- Closes the lower end of a hollow column that holds 7 kV wiring, and keeps two loose nuts from dropping out.
- Datum: centre of the column's lower face, z up into the column.
- Column outline: a 43 × 30 mm rectangle joined with a 23 × 47 mm rectangle turned 29°. Walls are 2.5 mm.
- Two ears outside the walls take M2 screws at (-7.5, -17.5) and (7.5, 17.5). Nuts lie on the ears at z = 4.2.
- The loose M5 nuts stand on edge, centred at z = 5, between 14.3 and 19 mm from centre along x. Their lowest corners are at z = 0.4. Each sits in a pocket open at the bottom, centred on y = 0, 8.4 mm wide and from 13.9 to 19 mm along x; the pocket's 1.6 mm walls reach down to z = 0.
- No load beyond the nuts' weight. Dry room.
- Needed: 10 a year.

With almost no load, this is a flat plate 2 mm thick, printed in PETG with its lips up and no supports. It follows the column's whole outline and its ears, so no gap opens to the wiring.

Lips 1.6 mm high and 1.2 mm wide enter the column with 0.2 mm play and find its place before the screws go in. They stand only within 10 mm of the middle plane, which keeps them clear of the nuts at the sides. Two pads, 0.2 mm high, rise under the nuts and take up half of the 0.4 mm by which these could drop, so the finger screws still find their threads. The M2 holes are 2.4 mm.

The part in CadQuery (millimetres):

```python
"""Column cap. Here z = 0 is its underside, 2 mm below the column's lower face."""

import math

import cadquery as cq

CAP_T = 2
WALL = 2.5
PLAY = 0.2
CLEAR = {2: 2.4, 3: 3.4, 5: 5.5}
NUT = {2: (4, 1.6), 3: (5.5, 2.4), 5: (8, 4.7), 6: (10, 3.2)}
BOX_W = 73
TONGUE_W = 1.2
COLUMN_W, FINGER_W = 43, 30
BAY_ANGLE = 29  # the socket bays are a slanted block on the column's diagonal
BAY_SIN, BAY_COS = math.sin(math.radians(BAY_ANGLE)), math.cos(math.radians(BAY_ANGLE))
BAY_W = COLUMN_W * BAY_COS - FINGER_W * BAY_SIN
BAY_L = COLUMN_W * BAY_SIN + FINGER_W * BAY_COS
EAR_AT = (-7.5, -17.5)
EAR_REACH = (3.3, 2.5)
CAP_LIP_H, CAP_LIP_SPAN = 1.6, 20
UP = (True, True, False)


def column_block(height, inset=0):
    bays = (
        cq.Workplane("XY")
        .rect(BAY_W - 2 * inset, BAY_L - 2 * inset)
        .extrude(height)
        .rotate((0, 0, 0), (0, 0, 1), BAY_ANGLE)
    )
    return (
        cq.Workplane("XY")
        .rect(COLUMN_W - 2 * inset, FINGER_W - 2 * inset)
        .extrude(height)
        .union(bays)
    )


ear = (
    cq.Workplane("XY")
    .box(EAR_REACH[0] - EAR_AT[0], 3 * EAR_REACH[1], CAP_T, centered=False)
    .translate((EAR_AT[0] - EAR_REACH[0], EAR_AT[1] - EAR_REACH[1], 0))
)
screw_holes = (
    cq.Workplane("XY")
    .pushPoints([EAR_AT, (-EAR_AT[0], -EAR_AT[1])])
    .circle(CLEAR[2] / 2)
    .extrude(CAP_T)
)
cap = (
    column_block(CAP_T)
    .union(ear)
    .union(ear.rotate((0, 0, 0), (0, 0, 1), 180))
    .cut(screw_holes)
)

# Lips that find the two bays
lips = (
    column_block(CAP_LIP_H, WALL + PLAY)
    .cut(column_block(CAP_LIP_H, WALL + PLAY + TONGUE_W))
    .intersect(cq.Workplane("XY").box(CAP_LIP_SPAN, BOX_W, CAP_LIP_H, centered=UP))
    .translate((0, 0, CAP_T))
)

# Pads under the fingers' lower nuts
pad_x = (COLUMN_W - 2 * (WALL + PLAY) - NUT[5][1]) / 2
pads = (
    cq.Workplane("XY", origin=(0, 0, CAP_T))
    .pushPoints([(-pad_x, 0), (pad_x, 0)])
    .rect(NUT[5][1] - PLAY, NUT[5][0] / 2)
    .extrude(PLAY)
)

result = cap.union(lips).union(pads)
```
